The deck of a one-seat simulator is a shallow box, and this is its left side. Measure x along the deck's edge from the nose corner, y inward from that edge, z from the floor skin. The edge is 1,533 mm long; the wall may fill x = 19 to 1,520, as the nose wall stands in the corner.

- Floor skin: ten 4.8 mm rivets at y = 9.5, x = 60 to 1,473 in steps of 157. They are set from above, after the wall is in.
- Top skin, at z = 194: ten M6 screws at y = 42, x = 90 to 1,440 in steps of 150. Nobody can hold a nut.
- Three removable covers, 158 mm high, centred at z = 92: 338 mm long at x = 341, and 298 mm at x = 890 and 1,198. Each has four M6 screws, 68 mm above and below its middle and 108 mm to each side of it on the long cover, 102 mm on the short ones. Hands work through the openings.
- Nose corner bracket: four rivets, x = 70 and 139, z = 92 ± 34.
- Screen frame: M8 at x = 587 and 657, z = 92 ± 34, and through the top at x = 55 and 124, y = 42.
- A 120 kg pilot may step on the edge.
- 30 a year.

The rivets sit outside and the screws inside, which asks for a Z: foot outward, web, top flange inward. I cut it from 3 mm 5052, which folds well, and bend it twice with a 4 mm inside radius. The web stands 22 mm in from the edge, so a rivet gun reaches the foot from above. The top flange runs to y = 56.

The openings are 298, 258 and 258 mm long and 108 mm high. Each cover laps its opening by 20 mm at the ends and 25 mm above and below, which leaves room for its screws. The holes for M6 are 8.7 mm, for pressed-in nuts that need no holding.

The narrowest post, between the two rear openings, is 50 mm wide. A pilot's 1,200 N puts 1,200 / 150 = 8 MPa on it. The strip over the longest opening works harder, since it bends: 48 mm high and taken alone, without flange or skin, it sees 1,200 × 298 / 4 / (3 × 48² / 6) = 78 MPa. 5052-H32 yields at about 190, so it holds. The edges of the outline and the openings are broken by 0.3 mm for the hands that reach in, and the wall is powder-coated.

The part in CadQuery (millimetres):

```python
"""Left wall. x and y run as in the brief, but z = 0 lies 80 below the floor skin's upper face."""

import cadquery as cq

CLEVIS_H = 75
CLEAR = {3: 3.4, 4: 4.5, 5: 5.5, 6: 6.6, 8: 9, 10: 11, 12: 13.5, 16: 17.5}
CLINCH_HOLE, RIVET_HOLE = 8.7, 4.9
EDGE_BREAK = 0.3  # on the cut edges of plates, sheets and tubes that a hand meets
SKIN_T = 5
WALL_T = 3
BEND_R = 4
DECK_TOP = 279
FLOOR, CEILING = CLEVIS_H + SKIN_T, DECK_TOP - SKIN_T
WALL_INSET, WALL_REACH, TOP_LINE, FOOT_LINE = 22, 56, 42, 9.5  # web, end of the top flange, screws, rivets: from the deck's edge
SIDE_SPAN = (19, 1520)
SIDE_SCREWS = [90 + 150 * k for k in range(10)]
SIDE_RIVETS = [60 + 157 * k for k in range(10)]
WALL_MID = 172
PANEL_SCREW = 68
WINDOW_H = 108
PANELS = [(341, 338, 108), (890, 298, 102), (1198, 298, 102)]  # middle, length, half pitch of the screws
CORNER_SIDE = [(u, WALL_MID + z) for u in (70, 139) for z in (-34, 34)]
SIDE_MOUNTS = [(u, WALL_MID + z) for u in (587, 657) for z in (-34, 34)]
NOSE_MOUNTS = (55, 124)


def grid(x, y, at=(0, 0)):
    return [(at[0] + i * x / 2, at[1] + j * y / 2) for i in (-1, 1) for j in (-1, 1)]


PANEL_SCREWS = [p for middle, _, half in PANELS for p in grid(2 * half, 2 * PANEL_SCREW, (middle, WALL_MID))]


def row(stations, y=0):
    return [(x, y) for x in stations]


def web_holes(d, spots):
    return cq.Workplane("XZ", origin=(0, WALL_INSET, 0)).pushPoints(spots).circle(d / 2).extrude(-WALL_T)


def foot_holes(d, spots):
    return cq.Workplane("XY", origin=(0, 0, FLOOR)).pushPoints(spots).circle(d / 2).extrude(WALL_T)


def top_holes(d, spots):
    return cq.Workplane("XY", origin=(0, 0, CEILING)).pushPoints(spots).circle(d / 2).extrude(-WALL_T)


# folded sheet: foot below, web, top flange
outer_r = BEND_R + WALL_T
web_back = WALL_INSET + WALL_T
side = (
    cq.Workplane("YZ", origin=(SIDE_SPAN[0], 0, 0))
    .moveTo(0, FLOOR)
    .lineTo(web_back - outer_r, FLOOR)
    .tangentArcPoint((outer_r, outer_r))
    .lineTo(web_back, CEILING - outer_r)
    .tangentArcPoint((BEND_R, BEND_R))
    .lineTo(WALL_REACH, CEILING - WALL_T)
    .lineTo(WALL_REACH, CEILING)
    .lineTo(WALL_INSET + outer_r, CEILING)
    .tangentArcPoint((-outer_r, -outer_r))
    .lineTo(WALL_INSET, FLOOR + outer_r)
    .tangentArcPoint((-BEND_R, -BEND_R))
    .lineTo(0, FLOOR + WALL_T)
    .close()
    .extrude(SIDE_SPAN[1] - SIDE_SPAN[0])
)

# the sheet's outline, without the short edges across its thickness
side = (
    side.faces("<X or >X or <Y or >Y")
    .edges()
    .filter(lambda e: e.Length() > WALL_T + 0.01)
    .chamfer(EDGE_BREAK)
)

# windows and open holes, deburred on both faces
for middle, length, _ in PANELS:
    window = (
        cq.Workplane("XZ", origin=(middle, WALL_INSET, WALL_MID))
        .rect(length - 40, WINDOW_H)
        .extrude(-WALL_T)
        .edges("|Y")
        .fillet(12)
    )
    side = side.cut(window)
side = side.cut(web_holes(CLEAR[8], SIDE_MOUNTS)).cut(top_holes(CLEAR[8], row(NOSE_MOUNTS, TOP_LINE)))
rims = [e for f in side.faces("|Y or |Z").vals() for w in f.innerWires() for e in w.Edges()]
side = side.newObject(rims).chamfer(EDGE_BREAK)

# rivets and clinch nuts
side = (
    side.cut(foot_holes(RIVET_HOLE, row(SIDE_RIVETS, FOOT_LINE)))
    .cut(top_holes(CLINCH_HOLE, row(SIDE_SCREWS, TOP_LINE)))
    .cut(web_holes(CLINCH_HOLE, PANEL_SCREWS))
    .cut(web_holes(RIVET_HOLE, CORNER_SIDE))
)

result = side
```
